Design the metal terminal that clamps a field wire under a screw and passes 10 A to a circuit board. Heights count from the board's top face.

- Screw: No. 6-32, 6.35 mm long under a 7 mm head that is 2 mm high. It must admit 2.05 mm wire after three turns (2.38 mm). With that wire clamped, the head must stay below barriers 15 mm high.
- Carrier: a plastic deck from 5.5 to 9, with a 5.68 mm hole chamfered by 0.2 mm at the top. Below it is a pocket 9.1 x 8.7 mm. The terminal goes in from above.
- Board: 1.6 mm thick, 2.8 mm plated hole, wave soldered; ends may project 2 mm below.
- Loads: 1 N m tightening torque, 100 N push, 60 N sideways pull on the wire. The solder joint shouldn't have to take the torque.

Volume: 220,000 a year.

A solid brass body keeps plastic out of the clamp, so the joint can't creep loose. Heading from wire suits the stepped round shape and the volume; drilling, tapping and tin over nickel follow.

The 6.8 mm collar rests on the deck, with its top at 10.8. Wire and head add 4.05 mm, which ends at 14.85, under the barriers. The 5.7 mm shank gets a knurl 6.0 mm over the teeth, not drawn here. Pressed in hot, it passes the torque to the plastic.

The hole is blind, so solder stays out. Its thread is 7.6 mm deep for a 6.35 mm screw, so the head seats first, and the drill goes to 8.9 mm to give the tap room. After three turns 3.97 mm of thread still holds. The wall round the thread is 1.1 mm, or 16 mm².

A cone leads down to a 2.4 mm pin of 4.5 mm², which ends 1.8 mm below the board.

The model, in FreeCAD:

```python
"""Terminal."""

import math

import FreeCAD as App
import Part
from FreeCAD import Vector

BOARD_T = 1.6
LEAD_OUT = 1.8                           # solder ends below the board
BOARD_TOP = LEAD_OUT + BOARD_T
DECK_H = 9
COLLAR_D, COLLAR_H, EDGE_R = 6.8, 1.8, 0.2
SHANK_D = 5.7
LEAD_D, CONE_Z = 2.4, (0.2, 2.2)         # tinned solder pin and the cone above it
TAP_DRILL, DRILL_DEPTH, TAP_DEPTH, DRILL_POINT = 2.7, 8.9, 7.6, 118
SEAT_Z = DECK_H + COLLAR_H               # a head clamped on 12 AWG wire stays below the barriers
THREAD_D = 3.5


def revolved(points):
    """Solid turned about Z from (radius, z) points."""
    corners = [Vector(r, 0, z) for r, z in points]
    face = Part.Face(Part.makePolygon(corners + corners[:1]))
    return face.revolve(Vector(0, 0, 0), Vector(0, 0, 1), 360)


drilled_z, tapped_z = SEAT_Z - DRILL_DEPTH, SEAT_Z - TAP_DEPTH
terminal = revolved([(0, -BOARD_TOP), (LEAD_D / 2, -BOARD_TOP), (LEAD_D / 2, CONE_Z[0]), (SHANK_D / 2, CONE_Z[1]),
                     (SHANK_D / 2, DECK_H), (COLLAR_D / 2, DECK_H), (COLLAR_D / 2, SEAT_Z), (0, SEAT_Z)])

# both collar rims and the tip of the solder pin
rims = [e for e in terminal.Edges if isinstance(e.Curve, Part.Circle)
        and (abs(e.Curve.Radius - COLLAR_D / 2) < 1e-6 or abs(e.Curve.Center.z + BOARD_TOP) < 1e-6)]
terminal = terminal.makeFillet(EDGE_R, rims)

hole = revolved([(0, drilled_z - TAP_DRILL / 2 / math.tan(math.radians(DRILL_POINT / 2))), (TAP_DRILL / 2, drilled_z),
                 (TAP_DRILL / 2, tapped_z), (THREAD_D / 2, tapped_z), (THREAD_D / 2, SEAT_Z), (0, SEAT_Z)])

result = terminal.cut(hole)
Part.show(result)
```
